- Job: takes a small stepper's torque to a toothed belt, at 1:1 with an 18-tooth pulley 33 mm away.
- Datum: the end of the motor's shaft; distances run toward the motor.
- Shaft: 5 mm in diameter, with a flat 2 mm from the axis over the last 7.6 mm.
- Belt: GT2, 2 mm pitch, 102 mm long and 6 mm wide, lying from 0.9 to 6.9 mm. The other pulley already guides it sideways.
- The belt is slid on over the shaft's end, with the motor lowered by only 1 mm.
- The pulley, on its motor, passes through a 14 mm hole in a wall whose near face is at 8 mm.
- Duty: 0.1 N·m, 25 N belt pull, 3,000 rpm.
- Room: dry, no copper or zinc.
- Make 4,000 a year.

The way the belt goes on decides the shape. With 1 mm of slack in the centres, the belt cannot climb over a flange, so this pulley has none and relies on its partner for guidance.

That leaves a plain length of 18-groove aluminium GT2 stock, sawn, reamed to 5 mm and anodised. It is 10.95 mm outside and passes the 14 mm hole easily.

At 7.6 mm it covers the whole flat and sits flush with the shaft's end. The teeth reach 0.9 mm past the belt on the outside and 0.7 mm on the inside, so small errors in line do not leave the belt overhanging. The pulley ends 0.4 mm short of the wall's face.

One M2.5 set screw at mid-length bears on the flat. At 2.5 mm long it ends 4.5 mm from the axis, below the groove roots at 4.7 mm. The bore is chamfered 0.3 mm at both ends.

The part in build123d (millimetres):

```python
"""Motor pulley. It has no flange, so that the belt slides onto it."""

import math
from build123d import *

LEAD_IN = 0.3
TEETH = 18
BELT_PITCH = 2
BELT_BACK = 0.63
CORD_RISE = 0.254
TOOTH_H, CROWN_R, FLANK_R, FLANK_AT, TIP_R, GROOVE_PLAY = 0.75, 0.555, 1, 0.4, 0.15, 0.02  # GT2
PITCH_D = TEETH * BELT_PITCH / math.pi
PULLEY_D = PITCH_D - 2 * CORD_RISE
MOTOR_PULLEY_W = 7.6
SHAFT_D = 5
SET_SCREW = 2.5
UP = (Align.CENTER, Align.CENTER, Align.MIN)


def belt_tooth(play=0):
    """The GT2 tooth, or with play its groove: a round crown between two arcs. It stands on x = 0 and points toward -x."""
    root, crown = FLANK_R - FLANK_AT + play, Vector(CROWN_R - TOOTH_H, 0)
    centre = Vector(0, -FLANK_AT)
    blend = centre + (crown - centre).normalized() * (FLANK_R + play)
    with BuildSketch() as tooth:
        with BuildLine():
            Polyline((0, -root), (BELT_BACK / 2, -root), (BELT_BACK / 2, root), (0, root))
            RadiusArc((0, root), (blend.X, blend.Y), -FLANK_R - play)
            ThreePointArc((blend.X, blend.Y), (-TOOTH_H - play, 0), (blend.X, -blend.Y))
            RadiusArc((blend.X, -blend.Y), (0, -root), -FLANK_R - play)
        make_face()
    return tooth.sketch


def pulley_section(turn):
    """Drawn GT2 pulley stock of 18 grooves; the first lies at the angle turn."""
    with BuildSketch() as section:
        Circle(PULLEY_D / 2)
        with PolarLocations(PULLEY_D / 2, TEETH, turn):
            add(belt_tooth(GROOVE_PLAY), mode=Mode.SUBTRACT)
        fillet([v for v in section.vertices() if Vector(v).length > PULLEY_D / 2 - 0.01 and abs(v.Y) > 0.01], TIP_R)
    return section.sketch


def set_screw_hole(z):
    """The set screw sinks below the belt's teeth."""
    with BuildPart() as hole, Locations((0, 0, z)):
        Cylinder(SET_SCREW / 2, PULLEY_D, rotation=(-90, 0, 0), align=UP)
    return hole.part


with BuildPart() as pulley:
    extrude(pulley_section(0), MOTOR_PULLEY_W, dir=(0, 0, 1))
    Hole(SHAFT_D / 2)
    chamfer(pulley.edges().filter_by(GeomType.CIRCLE).filter_by(lambda edge: abs(edge.radius - SHAFT_D / 2) < 0.01), LEAD_IN)
    add(set_screw_hole(MOTOR_PULLEY_W / 2), mode=Mode.SUBTRACT)

result = pulley.part
```
